A food conveyor stands on six legs. Each needs a foot that sets its height on site and ties it to the floor.

- The leg is an upright channel, open outward, 81 mm wide inside. Its flanges stand 28 mm out from the web's outer face.
- The web has two M8 holes on its centre line, 15 and 100 mm above the leg's lower end. Spacers there hold the foot 13 mm off the web.
- The leg's lower end is normally 35 mm above the floor. It must go 20 mm lower and 125 mm higher.
- Floor anchor: half-inch, to be drilled and tightened with the leg in place.
- Load: on an uneven floor, half of the loaded machine's 220 kg, or 1,080 N.
- Facing surfaces stay at least 10 mm apart for rinsing, and no water may stand inside.
- Hosed every shift, washed at 60 °C.
- 360 a year.

Threaded spindles hold dirt, so I set the height with a slot and two M8 bolts. The bolts are 85 mm apart and travel 145 mm, which takes a slot of 9 x 238 mm. Friction holds the load: 2 x 10 kN x 0.15 = 3 kN, to be tested.

The foot is laser-cut and bent from 4 mm stainless 304. Its upright is a channel 54 mm wide and 25 mm deep, which stiffens the slotted web and leaves 13.5 mm to each flange of the leg.

A tab folded outward carries the 13.5 mm anchor hole, 28 mm from the foot's back. That is 13 mm beyond the leg's flanges, where a long drill bit and a socket can reach.

The flanges stop 17 mm above the floor, so water runs out over the tab. Reliefs beside the tab's bend leave a neck 30 mm wide. With the load on the tab's heel, 7 mm off the neck's middle, bending there is 1,080 x 7 / (30 x 4² / 6) = 95 MPa, which 304 bears.

The model, in build123d:

```python
"""Foot."""

from build123d import *

DECK_Z = 630  # floor to the conveyor's deck, from which LEG_TOP and FOOT_BOLT_ZS are measured
PLATE_T, PLATE_BEND_R = 4, 5
LEG_TOP = -5
LEG_LEN = 590
FOOT_W, FOOT_D, FOOT_H, FOOT_CORNER_R, FOOT_FLANGE_Z, FOOT_RELIEF = 54, 25, 295, 15, 17, 6
FOOT_TAB, ANCHOR_D, ANCHOR_Y = 48, 13.5, 28  # takes a 1/2 inch floor anchor
FOOT_BOLT_ZS = (LEG_TOP - LEG_LEN + 15, LEG_TOP - LEG_LEN + 100)
FOOT_DOWN, FOOT_UP = 125, 20
HEX = {4: (7, 2.8, 3.2, 4.5, 3.3), 8: (13, 5.3, 6.8, 9, 6.8), 10: (16, 6.4, 8.4, 11, 8.5)}
M8_HOLE = HEX[8][3]
M8 = 8
LOW = (Align.CENTER, Align.CENTER, Align.MIN)


def elevation(x=0, y=0):
    """An upright plane with x to the right and z up, its origin at (-x, y, 0); it extrudes toward -y."""
    return Plane(origin=(-x, y, 0), x_dir=(1, 0, 0), z_dir=(0, -1, 0))


def folded(points, thickness, radius):
    """The section of a sheet folded at the given points of its middle line."""
    with BuildSketch(mode=Mode.PRIVATE) as section:
        with BuildLine():
            FilletPolyline(*points, radius=radius + thickness / 2)
        trace(line_width=thickness)
    return section.sketch


def channel(width, depth, bottom, top, bottom_r, top_r):
    """An upright channel with its back at y = 0, open toward -y, the corners of its flanges rounded."""
    x, y = (width - PLATE_T) / 2, -PLATE_T / 2
    with BuildPart(mode=Mode.PRIVATE) as part:
        extrude(Plane.XY.offset(bottom) * folded([(-x, -depth), (-x, y), (x, y), (x, -depth)], PLATE_T, PLATE_BEND_R), top - bottom, dir=(0, 0, 1))
        for end, radius in ((0, bottom_r), (-1, top_r)):
            fillet(part.edges().filter_by(Axis.X).group_by(Axis.Y)[0].group_by(Axis.Z)[end], radius)
    return part.part


mid, relief, neck = PLATE_T / 2, FOOT_FLANGE_Z - FOOT_RELIEF, FOOT_W - 2 * (PLATE_T + PLATE_BEND_R)
low, high = DECK_Z + FOOT_BOLT_ZS[0] - FOOT_UP, DECK_Z + FOOT_BOLT_ZS[1] + FOOT_DOWN
with BuildPart() as foot:
    extrude(Plane.YZ * folded([(-mid, relief), (-mid, mid), (-FOOT_TAB, mid)], PLATE_T, PLATE_BEND_R), FOOT_W / 2, both=True)
    fillet(foot.edges().filter_by(Axis.Z).group_by(Axis.Y)[0], FOOT_W / 2 - 2)
    with BuildSketch(elevation()):  # the neck between the bend reliefs
        with Locations((0, relief + FOOT_RELIEF / 2)):
            Rectangle(neck, FOOT_RELIEF)
            with GridLocations(neck, 0, 2, 1):
                Circle(FOOT_RELIEF / 2, mode=Mode.SUBTRACT)
    extrude(amount=PLATE_T)
    add(channel(FOOT_W, FOOT_D, FOOT_FLANGE_Z, FOOT_H, FOOT_CORNER_R, FOOT_CORNER_R))
    with BuildSketch(elevation()):
        with Locations((0, (low + high) / 2)):
            SlotOverall(high - low + M8, M8_HOLE, rotation=90)
    extrude(amount=PLATE_T, mode=Mode.SUBTRACT)
    with Locations((0, -ANCHOR_Y)):
        Cylinder(ANCHOR_D / 2, PLATE_T, align=LOW, mode=Mode.SUBTRACT)

result = foot.part
```
